A drone's removable liquid tank is lowered onto four supports, several times an hour. Design the support for its rear corners.

- Below: a flat aluminium flange with an M4 thread on the support's axis. Take the flange's upper face as datum.
- Above: the tank's shoulder rests 8.5 mm over the datum. A conical cup in the shoulder, 14 mm across at its mouth and narrowing to 11 mm at 7 mm depth, must find its own centre.
- Load: the full tank weighs 226 N. A quarter of that, at twice gravity in a hard landing, is 113 N downward.
- No metal may touch the tank's plastic cup.
- Pesticide, water and sun.
- Quantity: 8,000 a year.

The support has to carry 113 N, centre the tank and survive frequent contact. I mould it in PA6-GF30, which is stiff and keeps metal away from the cup.

It is a 20 mm round foot with a shoulder at 8.5 mm. From there a cone rises 6 mm, from 12 to 10.5 mm across, and leads the tank into place. The weight rests on the flat ring round the cone: about 90 mm² between the cup's mouth and the ring's outer edge radius, so 1.25 MPa.

For that, the cone has to be smaller than the cup. If it were as large, 14 to 11 mm across and 7 mm high, the 0.5 mm radius at its root would catch the cup's rim: the tank would hang about 0.2 mm above the ring and could wedge on the cone. The smaller cone has about 0.5 mm of play all round, even at the root radius, and centres the tank to within that. Its wall is still about 1 mm at the tip.

One M4 screw holds it. Its head sits on a 2.5 mm floor at the bottom of the hollow cone, well below the tip, where the tank can't touch it.

A solid foot would sink as it cooled. A ring groove from below therefore leaves walls of about 2 mm. Every surface opens up or down, so a plain two-part mould makes it.

The part in build123d (millimetres):

```python
"""Rear tank seat."""

import math
from build123d import *

ADD = Mode.ADD
WALL = 2.5  # mouldings and die castings
SHEET = 2.5  # thickness of the drone's deck
CLEAR = {3: 3.4, 4: 4.5, 5: 5.5, 6: 6.6}  # clearance holes, ISO 273 medium
ARM_Z = 297
DECK_GAP = 50
DECK_HIGH = ARM_Z + DECK_GAP / 2
DECK_TOP = DECK_HIGH + SHEET
SEAT_D = 20
SEAT_Z = DECK_TOP + 6


def corner_arc(before, corner, after, radius):
    """Start, middle and end of the arc that rounds a corner."""
    a, b = (before - corner).normalized(), (after - corner).normalized()
    half = math.radians(a.get_angle(b)) / 2
    setback = radius / math.tan(half)
    return corner + a * setback, corner + (a + b).normalized() * (radius / math.sin(half) - radius), corner + b * setback


def outline(points, radius=0):
    """A sketch through corners (x, y) or (x, y, radius)."""
    corners, runs, edges = [Vector(*p[:2]) for p in points], [], []
    for k, p in enumerate(points):
        r = p[2] if len(p) > 2 else radius
        runs.append(corner_arc(corners[k - 1], corners[k], corners[(k + 1) % len(points)], r) if r else (corners[k],))
    for last, run in zip(runs[-1:] + runs, runs):
        if (run[0] - last[-1]).length > 1e-6:
            edges.append(Edge.make_line(last[-1], run[0]))
        if len(run) > 1:
            edges.append(Edge.make_three_point_arc(*run))
    face = Face(Wire(edges))
    return face if face.normal_at().Z > 0 else outline(points[::-1], radius)


def turned(profile, on=Plane.XY, mode=ADD):
    """Revolves corners (radius, z) about the plane's z."""
    revolve(on.location * Plane.XZ.location * outline(profile), Axis(on.origin, on.z_dir), mode=mode)


height = SEAT_Z - DECK_HIGH

r, hole, tip = SEAT_D / 2, CLEAR[4] / 2, height + 6  # the cone has 0.5 mm of play in the tank's cup, so that the ring round it bears
with BuildPart() as seat:
    turned([(hole, 0), (6, 0), (6.1, height - 2, 0.5), (r - 2.1, height - 2, 0.5), (r - 1.9, 0), (r, 0), (r - 0.2, height, 1), (6, height, 0.5), (5.25, tip, 0.6), (4.3, tip), (4.1, WALL), (hole, WALL)])

result = seat.part
```
